- First reduction after the motor of a mini servo, at 3,300 rpm.
- Datum: axis of its fixed Ø1.5 pin; z 0 is the deck it runs on.
- Motor pinion: brass, 7 teeth, module 0.3, 25°, shift +0.35, 7.25 mm away, top z 1.2; ratio 6 : 1; 4.3 N.
- Driven wheel: 34 teeth, module 0.35, 25°, 7.25 mm away on the same side, z 1.35–3.15; ratio 4.25 : 1; 17 N.
- Another gear on the same pin begins at z 3.45 and rests on this one.
- Side walls: 6.65 mm from the axis.
- Greased, no water; must run quietly and with little friction.
- 20,000 a year.

Speed matters more than strength here, so I choose acetal, which slides well on steel and brass. I estimate 40 MPa at the roots of its pinion, within acetal's strength but to be tested.

The 42-tooth wheel is 12.8 mm across and clears the side walls by 0.27 mm. With only 4.3 N on it, 0.9 mm of thickness is enough, and 0.3 mm remains under the driven wheel. The 8-tooth pinion runs up to z 3.4, and its end carries the gear above.

Round the 1.52 mm bore only 0.38 mm is left under the pinion's roots; the pin inside backs it. A 3 mm hub, 0.1 mm high, keeps the wheel's face off the deck. The gear is injection moulded through three gates sunk in the underside.

The part in CadQuery (millimetres):

```python
"""First gear. z = 0 is the wheel's underside. The third gear stands on the pinion's end, above the second wheel."""

from math import acos, cos, pi, radians, sin, tan
import cadquery as cq

DECK_Z = 13.9
TOOTH_BREAK = 0.1
END_PLAY = 0.05


class Mesh:
    def __init__(self, module, pinion, wheel, centres, face, shift, thicker, backlash):
        self.module, self.pinion, self.wheel, self.centres = module, pinion, wheel, centres
        self.face, self.shift, self.thicker, self.backlash = face, shift, thicker, backlash


PIN_CENTRES = 7.25
MESH_1 = Mesh(0.3, 7, 42, PIN_CENTRES, 0.9, 0.35, 0.15, 0.04)  # 4.3 N at stall
MESH_2 = Mesh(0.35, 8, 34, PIN_CENTRES, 1.8, 0.4, 0.15, 0.04)  # 17 N
PRESSURE_ANGLE = 25
ADDENDUM = 0.95
DEDENDUM = 1.15
GEAR_GAP = 0.3
HUB_D, HUB_H = 3, 0.1  # thrust faces of the compound gears
GATE_ROOM, DIMPLE_D, GATES, GATE_CIRCLE_R = 0.2, 1.2, 3, 4  # gate scars lie this far behind a gear's face
MIDDLE_PIN_D = 1.5
PIN_PLAY = 0.02
WHEEL_1_Z = DECK_Z + END_PLAY + HUB_H
WHEEL_2_Z = WHEEL_1_Z + MESH_1.face + GEAR_GAP
PINION_4_Z = WHEEL_2_Z + MESH_2.face + GEAR_GAP


def round_feature(*points):
    """A round feature about the upright axis, from the radius and height of its half section."""
    return cq.Workplane("XZ").polyline(points).close().revolve(360, (0, 0, 0), (0, 1, 0))


def edge_break(d, z, size):
    """Cutter that chamfers a round end: a top end if size is positive, else a bottom end."""
    return round_feature((d / 2 - abs(size), z), (d / 2 + abs(size), z), (d / 2 + abs(size), z - 2 * size))


def polar(radius, angle):
    return radius * cos(angle), radius * sin(angle)


def teeth(z, mesh, count, shift, thicker, first):
    """Involute teeth; the first points at the angle first. Each root is one round, tangent to both flanks, and clears the mating tips."""
    module, pressure, step = mesh.module, radians(PRESSURE_ANGLE), 2 * pi / count
    pitch = module * count / 2
    base, tip, root = pitch * cos(pressure), pitch + module * (ADDENDUM + shift), pitch - module * (DEDENDUM - shift)
    involute = lambda angle: tan(angle) - angle
    slant = lambda r: acos(min(1, base / r))
    half = lambda r: (pi / 2 + 2 * shift * tan(pressure) + thicker - mesh.backlash / module / 2) / count + involute(pressure) - involute(slant(r))

    def bottom(r):
        """The radius that the round reaches if it leaves the flanks at r."""
        gap = step / 2 - half(r)
        return r * (cos(gap) - sin(gap) * tan(pi / 4 - (gap + slant(r)) / 2))

    foot = min((root + module * k / 100 for k in range(100)), key=lambda r: abs(bottom(r) - root))
    flank = [foot + (tip - foot) * (k / 5) ** 1.5 for k in range(6)]
    profile = cq.Workplane("XY", origin=(0, 0, z))
    for k in range(count):
        at = radians(first) + k * step
        profile = (
            profile.spline([polar(r, at - half(r)) for r in flank])
            .lineTo(*polar(tip, at + half(tip)))
            .spline([polar(r, at + half(r)) for r in reversed(flank)])
            .threePointArc(polar(root, at + step / 2), polar(foot, at + step - half(foot)))
        )
    return profile.close()


def wheel_shift(mesh):
    return mesh.centres / mesh.module - (mesh.pinion + mesh.wheel) / 2 - mesh.shift


def pinion(z, mesh, toward):
    """A mesh's pinion, with a tooth toward its wheel."""
    return teeth(z, mesh, mesh.pinion, mesh.shift, mesh.thicker, toward)


def wheel(z, mesh, toward):
    """A mesh's wheel, with a gap toward its pinion."""
    return teeth(z, mesh, mesh.wheel, wheel_shift(mesh), -mesh.thicker, toward + 180 / mesh.wheel)


def pinion_tip_d(mesh):
    return mesh.module * (mesh.pinion + 2 * (ADDENDUM + mesh.shift))


def running_bore(pin_d, bottom, top):
    """A compound gear's bore, with a lead-in at both ends."""
    r, c = (pin_d + PIN_PLAY) / 2, TOOTH_BREAK
    return round_feature((0, bottom), (r + c, bottom), (r, bottom + c), (r, top - c), (r + c, top), (0, top))


def gate_dimples(z):
    """Three dimples in a wheel's face, which hide the scars of its pin gates."""
    return (
        cq.Workplane("XY", origin=(0, 0, z))
        .polarArray(GATE_CIRCLE_R, 0, 360, GATES)
        .circle(DIMPLE_D / 2)
        .extrude(GATE_ROOM, both=True)
    )


bottom, top = -HUB_H, PINION_4_Z - END_PLAY - WHEEL_1_Z
hub = cq.Workplane("XY").circle(HUB_D / 2).extrude(-HUB_H)

result = (
    wheel(0, MESH_1, -90)
    .extrude(MESH_1.face)
    .union(pinion(MESH_1.face, MESH_2, -90).extrude(top - MESH_1.face))
    .cut(edge_break(pinion_tip_d(MESH_2), top, TOOTH_BREAK))
    .union(hub)
    .cut(running_bore(MIDDLE_PIN_D, bottom, top))
    .cut(gate_dimples(0))
)
```
